Each driven wheel of a 60 kg cleaning robot trails on a swinging arm. Positions are from the arm's pivot: rearward, then up.

- Pivot: an 8 mm screw in a plain bush of 10 mm outer diameter. The floor is 31 mm below.
- Wheel axle at 65, 39: M14 with two flats 12 apart, held by a nut. The arm resists the hub motor's torque, 12 N m at peak.
- The wheel's middle is 30 mm outboard. It carries 160 N, and 300 N when the robot rocks over a ramp's crest.
- A 22 mm steel tube at 29, 15 joins this arm rigidly to the one across.
- A spring with a hook of 2 mm wire pulls rearward with 110 N at 21, 79.
- A fixed 8 mm pin at -9, 77 must stop the swing at 4 degrees up and 13.5 down.
- The deck is 100 mm above the pivot.
- Wet floors. 4,000 a year.

Every interface lies in one plane, so a flat plate does the whole job and the same blank serves left and right. I laser cut it from 6 mm S235, which welds well to the tube.

The axle's flats set the thickness. Each bears along 7.2 mm, so at 12 N m the pressure at their ends peaks at 12,000 / (2/3 × 6 × 3.6²) = 231 MPa. That is just under the steel's 235, before counting the nut's grip. A thinner plate would exceed it.

The tube's hole is 22.2 mm. Tying the arms together there lets the tube take the twist from the outboard wheel. The stop is a straight slot, 31.6 long and 11 wide. An 8 mm pin has 1.5 mm on each side there, and its path bows by 0.9 mm, so 0.6 mm is left in mid-swing and the pin meets only the ends. A slot 10 wide would leave only 0.1 mm. The tolerances of the cut and of the pin's place can use that up, and the arm would bind. A small tongue with a 3.5 mm hole takes the spring's hook. The bush's seat is reamed, and zinc plating follows the welding, so that the seams are covered too.

The part in OpenSCAD (millimetres):

```openscad
// Wheel arm. x points rearward and z up from the floor; the pivot is at x = -41, z = 31, and y = 0 is the middle of the plate's thickness.

$fn = 96;

WHEEL_D = 140;
AXLE_X = 24;
AXLE_D = 14;
AXLE_FLATS = 12;
ARM_Y = [138, 144];
ARM_PIVOT = [-41, 31];
ARM_STOP = [-50, 108];
ARM_HOOK = [-20, 110];
CROSS_TUBE = [22, 2.5];
CROSS_TUBE_AT = [-12, 46];
PIVOT_D = 8;
PIVOT_SEAT = 10;
ARM_SWING = [-4, 13.5];  // 4 up and 16 down at the wheel, which keeps it on the floor at the foot of an 8 degree ramp
HOOK_TONGUE = [5.5, 8.8];
HOOK_HOLE = 3.5;

function xy(p) = [p[0], p[1]];
function unit(v) = v / norm(v);
function turned(v, a) = [v[0] * cos(a) - v[1] * sin(a), v[0] * sin(a) + v[1] * cos(a)];

// The points that round one corner, between its two neighbours.
function corner(before, p, after) =
    len(p) < 3 ? [p] :
    let (
        here = xy(p),
        radius = p[2],
        back = unit(xy(before) - here),
        on = unit(xy(after) - here),
        half = acos(back * on) / 2,
        centre = here + unit(back + on) * radius / sin(half),
        start = here + back * radius / tan(half) - centre,
        sweep = (cross(back, on) < 0 ? 1 : -1) * (180 - 2 * half),
        steps = max(2, ceil($fn * abs(sweep) / 360))
    )
    [for (i = [0 : steps]) centre + turned(start, sweep * i / steps)];

// An outline of (x, z) points; a third number rounds that corner.
module outline(points) {
    n = len(points);
    polygon([for (k = [0 : n - 1])
        each corner(points[(k + n - 1) % n], points[k], points[(k + 1) % n])]);
}

module slot(length, width) {
    hull()
        for (side = [-1, 1])
            translate([side * (length - width) / 2, 0])
                circle(d = width);
}

function hook_tongue(x, way) =
    let (length = HOOK_TONGUE[0], high = HOOK_TONGUE[1], z = ARM_HOOK[1])
    [
        [x, z - high / 2],
        [x + way * length, z - high / 2, 4],
        [x + way * length, z + high / 2, 4],
        [x, z + high / 2]
    ];

x = ARM_PIVOT[0];
z = ARM_PIVOT[1];
hook_x = ARM_HOOK[0];
hook_z = ARM_HOOK[1];
half = (ARM_Y[1] - ARM_Y[0]) / 2;
first = ARM_PIVOT + turned(ARM_STOP - ARM_PIVOT, ARM_SWING[0]);
last = ARM_PIVOT + turned(ARM_STOP - ARM_PIVOT, ARM_SWING[1]);

module arm() {
    rotate([90, 0, 0])
        linear_extrude(height = 2 * half, center = true)
            difference() {
                outline([
                    [x - 10, z - 10, 9],
                    [x + 11, z - 10, 30],
                    [2, 31, 17],
                    [48, 62, 14],
                    [36, 92, 14],
                    [hook_x, 72, 16],
                    each hook_tongue(hook_x, 1),
                    [hook_x, hook_z + 9, 2],
                    [-78, hook_z + 9, 9],
                    [-78, 94, 9],
                    [x - 8, 94, 8]
                ]);

                translate([AXLE_X, WHEEL_D / 2])
                    intersection() {
                        circle(r = AXLE_D / 2 + 0.1);
                        square([2 * AXLE_D, AXLE_FLATS + 0.2], center = true);
                    }
                translate(ARM_PIVOT)
                    circle(d = PIVOT_SEAT);
                translate(CROSS_TUBE_AT)
                    circle(r = CROSS_TUBE[0] / 2 + 0.1);
                translate([hook_x + 0.2, hook_z])
                    circle(d = HOOK_HOLE);

                // the stop pin's slot, straight and wide enough for a path that bows by 0.9
                translate((first + last) / 2)
                    rotate(atan2(last[1] - first[1], last[0] - first[0]))
                        slot(norm(last - first) + PIVOT_D, PIVOT_D + 3);
            }
}

arm();
```
